Inside a robot's wrist a cross shaft on the pitch axis drives a pair of mitre gears. Your piece carries this shaft, and also the wrist itself on its far side. Distances are along the pitch axis from the wrist's centre.

- Wrist housing: Ø64 bore from its face at 33 down to a seat at 26, then a greased gear room of Ø48. Six M3 threads in the seat, on a 58 mm circle.
- Shaft: Ø8, up to 6,000 rpm, in two sealed bearings 8 × 19 × 6. The gear's shim ends at 21; the pulley's spacer starts at 45.
- Forearm: its inner face is at 34.5, where a 50 × 65 × 7 bearing begins. This bearing's inner ring sits tight on your piece, and must run true with the drive on the other side.

Nothing that turns with the wrist may touch the forearm. The worst side load at the large bearing is 1.1 kN. 1,500 a year.

Run-out matters more here than strength, so both outer fits are ground in one holding: the flange's rim, with 0.02 mm of play in the 64 mm bore, and the stub for the large bearing, 0.02 mm over 50 mm. The piece is turned from C45 and drilled.

The two small bearings sit at its ends, from 21 to 27 and from 39 to 45, as far apart as gear and pulley allow. A 16 mm bore between them leaves a shoulder for each outer ring. The sealed bearings also keep the grease on the gears' side.

The flange is only 3.5 mm thick. The M3 heads on it then end at 32.5, under the housing's face at 33 and 2 mm short of the forearm. Outside the flange a Ø52 neck gives the large bearing its shoulder at 34.5; it passes just inside the screw heads. The inner end, Ø30, stands free in the gear room.

CAD program (build123d, mm):

```python
"""Bevel carrier."""

import math
from collections import namedtuple
from build123d import *

LEAD_IN = 0.5
PILOT_PLAY = 0.04  # comes off a spigot for which no other play is given
CARRIER_PLAY = 0.02  # of the flange's rim, which puts the large bearing on the pitch axis; ground to g5
PRESS = 0.01  # of a small bearing ring or a dowel
PITCH = {3: 0.5, 4: 0.7, 5: 0.8, 6: 1.0, 8: 1.25, 12: 1.0}
TAP_DRILL = {3: 2.5, 4: 3.3, 5: 4.2, 6: 5.0, 8: 6.8, 12: 11.0}
CLEARANCE = {3: 3.4, 4: 4.5, 5: 5.5, 6: 6.6, 8: 9.0}
Ring = namedtuple("Ring", "screw count circle")
BEARINGS = {"61824": (120, 150, 16), "61812": (60, 78, 10), "61810": (50, 65, 7), "6800": (10, 19, 5), "698": (8, 19, 6)}
TINE_IN = 34.5
FIRST_BEARING = 21
CARRIER_D, CARRIER_SEAT, CARRIER_FLANGE, CARRIER_END, CARRIER_RING = 64, 26, 3.5, 45, Ring(3, 6, 58)
CARRIER_STUB = BEARINGS["61810"][0] + 2 * PRESS
CUT = Mode.SUBTRACT


def band(circles, inset=0.0):
    """The face inside a band laid anticlockwise round circles (x, y, r); a negative r is a hollow bend."""
    rounds = [(Vector(x, y), r - inset) for x, y, r in circles]
    if len(rounds) == 1:
        return Face(Wire.make_circle(rounds[0][1], Plane(rounds[0][0])))
    spans = []
    for (a, ra), (b, rb) in zip(rounds, rounds[1:] + rounds[:1]):
        way, lean = (b - a).normalized(), (ra - rb) / (b - a).length
        out = way * lean + Vector(way.Y, -way.X) * math.sqrt(1 - lean * lean)
        spans.append((a + out * ra, b + out * rb))
    edges = []
    for (p, q), (after, _) in zip(spans, spans[1:] + spans[:1]):
        edges += [Edge.make_line(p, q), Edge.make_tangent_arc(q, q - p, after)]
    return Face(Wire(edges))


def slab(circles, z0, z1, plane=Plane.XY, mode=Mode.ADD):
    return extrude(plane.offset(z0) * band(circles), z1 - z0, dir=plane.z_dir, mode=mode)


def outline(points):
    return Face(Wire.make_polygon([Vector(*p) for p in points]))


def broken(profile):
    """A profile of (r, z) or (r, z, chamfer) with its chamfers cut."""
    points = []
    for before, p, after in zip(profile[-1:] + profile[:-1], profile, profile[1:] + profile[:1]):
        for q in (before, after) if len(p) > 2 else (None,):
            share = p[2] / math.dist(p[:2], q[:2]) if q else 0
            points.append((p[0] + (q[0] - p[0]) * share, p[1] + (q[1] - p[1]) * share) if q else p)
    return points


def spun(profile):
    return Solid.revolve(Plane.XZ * outline(broken(list(profile))), 360, Axis.Z)


def turned(profile, at=Location(), mode=Mode.ADD):
    """A profile of (r, z) revolved about the z of a place."""
    return revolve(at * (Plane.XZ * outline(broken(profile))), Axis(at), mode=mode)


def around(at, ring, start=None):
    """The places of a ring of screws; they straddle x unless a starting angle is given."""
    start = 180 / ring.count if start is None else start
    return [at * Rot(0, 0, start + 360 * k / ring.count) * Pos(ring.circle / 2, 0) for k in range(ring.count)]


def arc_slot(radius, width, half_angle):
    with BuildSketch() as slot:
        SlotArc(Edge.make_circle(radius, start_angle=-half_angle, end_angle=half_angle), width)
    return slot.sketch


Facing = namedtuple("Facing", "name at circles stock", defaults=(8,))
Pocket = namedtuple("Pocket", "name at circles depth")
Bore = namedtuple("Bore", "name at d depth fit", defaults=(False,))
Groove = namedtuple("Groove", "name at radius width depth half_angle")
Holes = namedtuple("Holes", "name places d depth kind through head", defaults=(None,))


def drilled(name, places, d, depth, head=None):
    return Holes(name, places, d, depth, "drilled", True, head)


def drill_depth(holes):
    """How deep the drill's full diameter goes."""
    return holes.depth + (2.5 * PITCH[holes.d] if holes.kind == "tapped" else 1.5 if holes.kind == "reamed" else 0)


def hole_profile(holes):
    r = holes.d / 2
    mouth = [(holes.head[0] / 2, 1), (holes.head[0] / 2, -holes.head[1]), (r, -holes.head[1])] if holes.head else [(r, 1)]
    if holes.through or holes.kind == "faced":
        floor = -holes.depth - 0.5 * holes.through
        return [(0, 1), *mouth, (r, floor), (0, floor)]
    core = TAP_DRILL[holes.d] / 2 if holes.kind == "tapped" else r
    step = [(r, -holes.depth), (core, -holes.depth)] if core < r else []
    return [(0, 1), *mouth, *step, (core, -drill_depth(holes)), (0, -drill_depth(holes) - core * math.tan(math.radians(20)))]


def machine(features):
    """Cuts a list of features from the piece that is being built."""
    for f in features:
        if isinstance(f, Facing):
            slab(f.circles, 0, f.stock, Plane(f.at), CUT)
        elif isinstance(f, Pocket):
            slab(f.circles, -f.depth, 0.5, Plane(f.at), CUT)
        elif isinstance(f, Bore):
            mouth = [(f.d / 2 + LEAD_IN, 0), (f.d / 2, -LEAD_IN)] if f.fit else [(f.d / 2, 0)]
            turned([(0, 0), *mouth, (f.d / 2, -f.depth), (0, -f.depth)], f.at, CUT)
        elif isinstance(f, Groove) and f.half_angle < 180:
            extrude(f.at * arc_slot(f.radius, f.width, f.half_angle), -f.depth, mode=CUT)
        elif isinstance(f, Groove):
            turned([(f.radius + r * f.width / 2, z) for r, z in ((-1, 0), (1, 0), (1, -f.depth), (-1, -f.depth))], f.at, CUT)
    for faced in (True, False):
        drills = [at * tool for f in features if isinstance(f, Holes) and (f.kind == "faced") == faced for tool in [spun(hole_profile(f))] for at in f.places]
        if drills:
            add(drills, mode=CUT)


FLIP = Rot(180, 0, 0)
Turned = namedtuple("Turned", "outside bore features", defaults=((),))


def spigot(d, play=PILOT_PLAY):
    """The radius that goes into a bore."""
    return (d - play) / 2


def bevel_carrier():  # z from the wrist centre
    _, outside, small = BEARINGS["698"]
    top, stub, seat, pilot = CARRIER_SEAT + CARRIER_FLANGE, CARRIER_STUB / 2, outside - PRESS, spigot(CARRIER_D, CARRIER_PLAY)
    return Turned([(15, FIRST_BEARING, LEAD_IN), (15, CARRIER_SEAT), (pilot, CARRIER_SEAT, LEAD_IN), (pilot, top),
                   (26, top), (26, TINE_IN), (stub, TINE_IN), (stub, CARRIER_END, LEAD_IN)],
                  [(seat / 2, FIRST_BEARING, 0.3), (seat / 2, FIRST_BEARING + small), (8, FIRST_BEARING + small),
                   (8, CARRIER_END - small), (seat / 2, CARRIER_END - small), (seat / 2, CARRIER_END, 0.3)],
                  [drilled("wrist", around(Pos(0, 0, CARRIER_SEAT) * FLIP, CARRIER_RING), CLEARANCE[3], CARRIER_FLANGE)])


shape = bevel_carrier()

ends = [(0, shape.outside[0][1]), (0, shape.outside[-1][1])]
with BuildPart() as piece:
    turned([*shape.outside, *(shape.bore or ends)[::-1]])
    machine(shape.features)

result = piece.part
```
